Please draw the clamp piece that lies on top of a composite propeller's hub and spreads the pull of its screws.

The hub's flat face is 48 mm across. A 10 mm shaft comes through its centre. Six M5 button-head screws, heads 9.5 mm across, stand on a 34 mm circle and run through the hub into the motor. A nut of 17 mm across flats then screws down the shaft onto this piece.

The propeller turns at up to 6,000 rpm, passes 21 N m and can pull 440 N away from the motor. The piece must run true, and it sits in a fast, dry airstream. It comes off whenever a propeller is changed. Sixteen a year.

A plain disc is enough, provided it runs true. I turn it from 6061-T6 bar, so its bore and rim are concentric, and drill the bolt circle in a jig. Black anodising protects it from repeated handling.

The diameter lies between two limits. The screw heads reach 17 + 4.75 = 21.75 mm from the centre, and the hub's flat ends at 24 mm. At 46 mm across, with a 0.5 mm chamfer on the top edge, the disc carries the heads fully and stays on the flat. The nut's corners reach 9.8 mm and clear the heads by about 2.4 mm.

The 10.1 mm bore centres the disc on the shaft. The six holes are 5.5 mm, loose enough not to fight it. Thrust adds only 440 / 6 = 73 N a screw, so 4 mm of thickness is there to spread the clamping over the composite.

CAD program (FreeCAD, mm):

```python
"""Propeller washer."""

import math

import FreeCAD as App
import Part
from FreeCAD import Vector

PILOT_D = 10
PROP_PCD = 34
PROP_SCREWS = 6
WASHER_D, WASHER_T = 46, 4
CLEAR = {3: 3.4, 4: 4.5, 5: 5.5, 6: 6.6, 8: 9}  # clearance holes

washer = Part.makeCylinder(WASHER_D / 2, WASHER_T)
top_edges = [e for e in washer.Edges if abs(e.CenterOfMass.z - WASHER_T) < 1e-3]
washer = washer.makeChamfer(0.5, top_edges)

holes = [Part.makeCylinder(PILOT_D / 2 + 0.05, WASHER_T + 2, Vector(0, 0, -1))]
for i in range(PROP_SCREWS):
    a = 2 * math.pi * i / PROP_SCREWS
    pos = Vector(PROP_PCD / 2 * math.cos(a), PROP_PCD / 2 * math.sin(a), -1)
    holes.append(Part.makeCylinder(CLEAR[5] / 2, WASHER_T + 2, pos))

result = washer.cut(holes)
Part.show(result)
```
